The robot's ears are plain round covers, each over a loudspeaker and its two screws. Service staff must be able to take one off without tools, and it must stay on while the head nods and turns.

The cover sits in a round recess, 122 mm across and 10 mm deep, and should finish flush with the recess's outer edge, which is the datum. Three sockets, 10.6 mm wide, are spaced evenly on a 90 mm circle. Each ends 12 mm below the datum at a magnet, 6 mm across and 3 mm thick. The speaker lies in the middle of the recess, and its flange and screws rise about 4 mm from the floor. Its sound has to get out, but no holes should show.

Two per robot make 200 a year. Fingers will poke at it.

With no holes allowed, the sound leaves round the edge. The disc is 120 mm across, which leaves a ring 1 mm wide, about π × 121 × 1 = 380 mm² of opening and too narrow for a finger.

The plate is 2 mm thick and flush in front, so about 4 mm of air stays between it and the speaker's screws. Its front edge is rounded by 1 mm.

Three 10 mm pegs reach down 12 mm to the sockets' magnets. They have 0.3 mm of play all round, keep the disc centred and carry a poke that falls between them straight to the floor of the sockets. Each has a pocket in its end, 6.2 mm wide and 3 mm deep, for a magnet of its own. A fingernail in the gap pulls the disc off.

On the pegs alone, a poke at the rim would throw it off. Midway between two pegs the rim stands 60 − 27.5 = 32.5 mm outside their edges. With about 10 N for each pair of magnets, (72.5 + 2 × 5) × 10 / 32.5 = 25 N there would tip the disc out, which is one firm finger. So the plate has three feet underneath, midway between the pegs on a 106 mm circle, 8 mm across and 7.8 mm long. They end 0.2 mm above the recess's floor, which leaves the pegs on their magnets, and land on it when the rim is pushed.

The rim's weakest places are then between a foot and a peg, 13.6 mm outside the line along their edges. By the time the foot lands, the farthest magnet has lifted by 0.5 mm. Even with half its pull, it takes (82.4 / 2 + 51.8 + 5) × 10 / 13.6 = 72 N there to tip the disc out, nearly three times as much.

Disc, pegs and feet are printed together in PA12, with no tool to pay back over 200 pieces.

CAD program (build123d, mm):

```python
"""Ear disc. Stands on three pegs with magnets, and pulls off for service; the speaker sounds through the gap round it."""

import math
from build123d import *

SUB = Mode.SUBTRACT
ON_FLOOR = (Align.CENTER, Align.CENTER, Align.MIN)
HANGING = (Align.CENTER, Align.CENTER, Align.MAX)


def polar(r, count, start=0):
    return [(r * math.cos(a), r * math.sin(a)) for a in (math.radians(start + 360 * k / count) for k in range(count))]


PRINT_WALL = 2
EAR_D = 120
EAR_DEPTH = 10
EAR_PEGS = polar(45, 3, 90)
EAR_PEG_D = 10
EAR_MAGNET_Z = -EAR_DEPTH - 2
EAR_FEET = polar(53, 3, 30)  # midway between the pegs, against a poke at the rim
EAR_FOOT_D = 8
EAR_FOOT_GAP = 0.2  # above the recess's floor, so that the pegs sit on their magnets


def pegs(spots, d, low, high, plane=Plane.XY, mode=Mode.ADD):
    with Locations(*[plane.location * Pos(x, y, low) for x, y in spots]):
        Cylinder(d / 2, high - low, align=ON_FLOOR, mode=mode)


def holes(spots, d, low, high, plane=Plane.XY):
    pegs(spots, d, low, high, plane, SUB)


with BuildPart() as ear:
    Cylinder(EAR_D / 2, PRINT_WALL, align=HANGING)
    fillet(ear.edges().group_by(Axis.Z)[-1], 1)
    pegs(EAR_PEGS, EAR_PEG_D, EAR_MAGNET_Z, -1)
    pegs(EAR_FEET, EAR_FOOT_D, EAR_FOOT_GAP - EAR_DEPTH, -1)
    holes(EAR_PEGS, 6.2, EAR_MAGNET_Z, EAR_MAGNET_Z + 3)

result = ear.part
```
